Please design the rubbing washer for a small slipping clutch on a robot's motor shaft. One lies on each side of a hardened steel disc, which has a bore of Ø28.2 and a hub of Ø38. A wave spring, Ø35.6 outside, presses the stack with 295 N against a shaft step of Ø29.8.

The washer must turn with the shaft: its seat is Ø28 with two flats 26.7 mm apart, and it goes on from the end. The disc should slip at about 1.6 N m, and at no more than 2.1, running dry at 0 to 50 °C. It slips only when someone forces the joint or power fails at speed, but must do so evenly after years at rest. The yearly need is 18,000.

Dry slip after long rest asks for a pair that neither rusts together nor galls. Phosphor bronze on hard steel does this, with friction of about 0.17.

The outside diameter sets the torque. At Ø36 the rubbing ring runs from radius 14.1 to 18, 16 mm on average, and two faces give 2 × 0.17 × 295 × 0.016 = 1.6 N m. If friction rises to 0.22, the clutch slips at 2.1 N m, just at the limit. Pressure is low: 295 N over 393 mm² is 0.75 MPa.

The bore is Ø28.1 with two flats 26.8 mm apart. That is 0.1 mm over the shaft's flats, so the washer slides along under the spring but cannot turn. It is 1.5 mm thick and blanked from hard strip, which gives bore, flats and outside in one stroke.

The part in CadQuery (millimetres):

```python
"""Large friction washer."""

import cadquery as cq

WASHER_T = 1.5

brake_r = 14
washer_r = 18
clip_r = 13.3

across_flats = 2 * clip_r + 0.1

bore = (
    cq.Workplane("XY")
    .circle(brake_r + 0.05)
    .extrude(WASHER_T)
    .intersect(
        cq.Workplane("XY")
        .rect(2 * washer_r, across_flats + 0.1)
        .extrude(WASHER_T)
    )
)

washer = cq.Workplane("XY").circle(washer_r).extrude(WASHER_T).cut(bore)

result = washer
```
